Job: the swinging jaw of locking pliers with a wire cutter. All positions are from its main pivot; the jaws meet on x = 0, tips towards -y, this jaw on the +x side.

Main pivot: 5.85 mm pin, 7.7 kN, between cheeks 7.2 mm apart. Drive pivot: the same pin size at (25.5, -7.7), 5.9 kN, between ears 7.2 mm apart. The jaw swings about 53°.

A return spring hooks on at (15, -1) and pulls rearward (+y) with up to 38 N. Its hook is 0.9 mm wire, 3.4 mm inside.

The opposite jaw ends at y = -48. Its cutting edge runs from y = -25.6 to -20 and stands 0.025 mm behind x = 0. Its tang has an edge through (-6.9, 6), (-7.3, -4) and (-0.3, -14.3), which this jaw must clear.

It grips sheet and round work up to 25 mm, with 4 kN at y = -34.8. Expect oil and damp. Quantity: 200,000 a year.

The pivots set the thickness: a 7 mm web leaves 0.1 mm each side between cheeks and ears. At the main pivot, 7.7 kN over 5.85 × 7 mm is 188 MPa of bearing pressure, which hardened 42CrMo4 takes easily.

The jaw is drop forged with 6° of draft, its flanks are milled, and both pivot holes are machined to 6 mm. Round the spring's eye a pocket thins the web to 2.6 mm, because the hook is only 3.4 mm inside and could not pass round 7 mm. Each flank also has a shallow oval recess.

The bite widens to 11 mm. Broached coarse teeth follow a hollow for round work, with fine teeth and a flat at the tip for sheet. Opposite the cutting edge I leave an anvil 1 mm wide, so the edge still lands on it with side play at the pivot. It sits 0.025 mm back, so the tips meet first. Teeth and anvil are induction hardened. The finished jaw is nickel plated against the damp.

The part in FreeCAD (millimetres):

```python
"""Moving jaw."""

import math
import FreeCAD as App
import Part
from FreeCAD import Vector

WEB = 7
PIN = 6
B_ON_JAW = (25.5, -7.7)
JAW_LENGTH, JAW_DRAFT, JAW_EDGE = 48, 6, 1.2
JAW_FACE = [(-1.2, -26, 3), (1.5, -32, 5), (-1.2, -39, 6), (-1.2, -JAW_LENGTH, 1.6)]  # before broaching
MOVING_BACK = [(4.3, -JAW_LENGTH, 2), (16.6, -37, 28), (20.8, -19.2, 14), (36.7, -6.6, 6.1), (16.3, 2.3, 10)]
MOVING_LOBE = [(6.6, 0.8, 1), (5.6, 6.2, 4.5), (-6.2, 6.2, 6), (-6.2, -3, 6), (1, -13, 3), (-1.2, -18, 3)]
PAD_WIDTH, PAD_SLOPE = 11, 25
PAD = [(-6, -52), (4.9, -52), (5.3, -42, 12), (8.1, -34, 12), (7, -27.6, 2.5), (-6, -27.6)]
TOOTH_START, TOOTH_PITCH, TOOTH_DEPTH = -28.2, 2.2, 1.3
CRESTS = [1.9, 2.3, 2.6, 2.5, 1.6, 0.8, 0.5, 0.3]
FINE_TEETH, FINE_PITCH, FINE_DEPTH = 3, 1.2, 0.6
CUTTER_GAP = 0.05  # the flat tips meet and stop the jaw; the cutter shuts as a firm grip springs the jaws
CUTTER_FRONT, FIXED_CUTTER_REAR, MOVING_CUTTER_REAR, THROAT = -25.6, -20, -18, -13.3
CUTTER_REACH, CUTTER_WEB, THROAT_RELIEF = 4.5, 3, 0.3
BEVEL = 40
ANVIL_LAND = 1
OVAL_AT, OVAL_SIZE, OVAL_TILT, OVAL_DEPTH = (13.8, -17.6), (14.5, 4.8), 67, 0.6
POCKET_AT, POCKET_D, POCKET_WEB = (15.3, 1.3), 11, 2.6
EYE, EYE_D = (15, -1), 2.8


def outline(corners, z, inset=0):
    """A wire at height z from its counterclockwise corners (x, y, radius), moved inwards by inset."""
    up = Vector(0, 0, 1)
    turns = []
    for i, (x, y, *radius) in enumerate(corners):
        corner = Vector(x, y, z)
        before = (corner - Vector(*corners[i - 1][:2], z)).normalize()
        after = (Vector(*corners[(i + 1) % len(corners)][:2], z) - corner).normalize()
        n1, n2 = up.cross(before), up.cross(after)  # these point into the outline
        mitre = (n1 + n2) * (1 / (1 + n1.dot(n2)))
        if radius:
            r = math.copysign(radius[0], before.cross(after).z)  # negative in a hollow corner
            centre = corner + mitre * r
            turns.append([centre + n * (inset - r) for n in (n1, (n1 + n2).normalize(), n2)])
        else:
            turns.append([corner + mitre * inset])
    edges = []
    for i, points in enumerate(turns):
        if len(points) == 3:
            edges.append(Part.Arc(*points).toShape())
        edges.append(Part.LineSegment(points[-1], turns[(i + 1) % len(turns)][0]).toShape())
    return Part.Wire(edges)


def drafted(corners, z, height, angle):
    """An outline, raised by z and drawn out by height; its walls lean by angle."""
    inset = height * math.tan(math.radians(angle))
    return Part.makeLoft([outline(corners, z), outline(corners, z + height, inset)], True, True)


def slot(at, size, tilt, z, grow=0):
    """A wire at height z around a slot of size (length, width), moved outwards by grow."""
    length, width = size
    along = Vector(math.cos(math.radians(tilt)), math.sin(math.radians(tilt)), 0)
    r = width / 2 + grow
    out, side = along * r, Vector(-along.y, along.x, 0) * r
    a = Vector(*at, z) + along * ((length - width) / 2)
    b = Vector(*at, z) - along * ((length - width) / 2)
    return Part.Wire([
        Part.LineSegment(b - side, a - side).toShape(),
        Part.Arc(a - side, a + out, a + side).toShape(),
        Part.LineSegment(a + side, b + side).toShape(),
        Part.Arc(b + side, b - out, b - side).toShape(),
    ])


def bottom_edges(shape):
    return min(shape.Faces, key=lambda face: face.CenterOfMass.z).Edges


def top_edges(shape):
    return max(shape.Faces, key=lambda face: face.CenterOfMass.z).Edges


def half_jaw(back, cutter_rear):
    """The upper half of a forged jaw: web, cutter recess and raised pad."""
    rim, pad_top = JAW_FACE + back, PAD_WIDTH / 2
    floor = [(-4, TOOTH_START - 2), (CUTTER_REACH, TOOTH_START - 2), (CUTTER_REACH, cutter_rear, 1), (-4, cutter_rear)]
    recess = drafted(floor, CUTTER_WEB / 2, WEB / 2, -PAD_SLOPE)
    recess = recess.makeFillet(0.8, bottom_edges(recess))
    pad = drafted(PAD, pad_top, -pad_top, PAD_SLOPE).common(drafted(rim, 0, pad_top + 1, JAW_DRAFT))
    web = drafted(rim, 0, WEB / 2, JAW_DRAFT)
    web = web.makeFillet(JAW_EDGE, top_edges(web))
    tip = Part.makeBox(20, 10, PAD_WIDTH, Vector(-10, -JAW_LENGTH - 8.8, -1))  # here the pad is the whole jaw
    return web.cut(recess).cut(tip).fuse(pad).removeSplitter()


def moving_forging():
    height = WEB / 2
    grow = height * math.tan(math.radians(PAD_SLOPE))
    oval_z = WEB / 2 - OVAL_DEPTH
    oval = Part.makeLoft([
        slot(OVAL_AT, OVAL_SIZE, OVAL_TILT, oval_z),
        slot(OVAL_AT, OVAL_SIZE, OVAL_TILT, oval_z + height, grow),
    ], True, True)
    # thins the web for the spring's hook
    pocket = Part.makeCone(POCKET_D / 2, POCKET_D / 2 + grow, height, Vector(*POCKET_AT, POCKET_WEB / 2))
    pocket = pocket.makeFillet(2, bottom_edges(pocket))
    half = half_jaw(MOVING_BACK + MOVING_LOBE, MOVING_CUTTER_REAR).cut(oval).cut(pocket)
    return half.fuse(half.mirror(Vector(0, 0, 0), Vector(0, 0, 1)))  # the far side is the same


def teeth():
    """What the broach takes away: the cutter's face, coarse teeth on a hollow curve, fine teeth at the tip."""
    points = [(-4, THROAT), (THROAT_RELIEF, THROAT), (CUTTER_GAP / 2, FIXED_CUTTER_REAR), (CUTTER_GAP / 2, CUTTER_FRONT),
              (CRESTS[0], TOOTH_START + TOOTH_PITCH / 2)]
    y = TOOTH_START
    for crest, following in zip(CRESTS, CRESTS[1:]):
        points += [(crest, y), ((crest + following) / 2 + TOOTH_DEPTH, y - TOOTH_PITCH / 2)]
        y -= TOOTH_PITCH
    points.append((CRESTS[-1], y))
    for _ in range(FINE_TEETH):
        points += [(FINE_DEPTH, y - FINE_PITCH / 2), (0, y - FINE_PITCH)]
        y -= FINE_PITCH
    return points + [(0, -JAW_LENGTH - 2), (-4, -JAW_LENGTH - 2)]


def cutter_bevels(rear, land):
    """The two wedges that are ground off a cutting edge."""
    x, z, rise = CUTTER_GAP / 2, land / 2, CUTTER_WEB / 2
    corners = [(x, z), (x + rise / math.tan(math.radians(BEVEL)), z + rise), (x, z + rise), (x, z)]
    profile = Part.Face(Part.makePolygon([Vector(px, rear, pz) for px, pz in corners]))
    wedge = profile.extrude(Vector(0, CUTTER_FRONT - rear, 0))
    return [wedge, wedge.mirror(Vector(0, 0, 0), Vector(0, 0, 1))]


def hole(at, diameter):
    return Part.makeCylinder(diameter / 2, PAD_WIDTH, Vector(*at, -PAD_WIDTH / 2))


broach = [Vector(x, y, -PAD_WIDTH) for x, y in teeth()]
broach = Part.Face(Part.makePolygon(broach + broach[:1])).extrude(Vector(0, 0, 2 * PAD_WIDTH))

jaw = moving_forging().cut(broach)
for wedge in cutter_bevels(MOVING_CUTTER_REAR, ANVIL_LAND):
    jaw = jaw.cut(wedge)
for at, diameter in [((0, 0), PIN), (B_ON_JAW, PIN), (EYE, EYE_D)]:
    jaw = jaw.cut(hole(at, diameter))

result = jaw
Part.show(result)
```
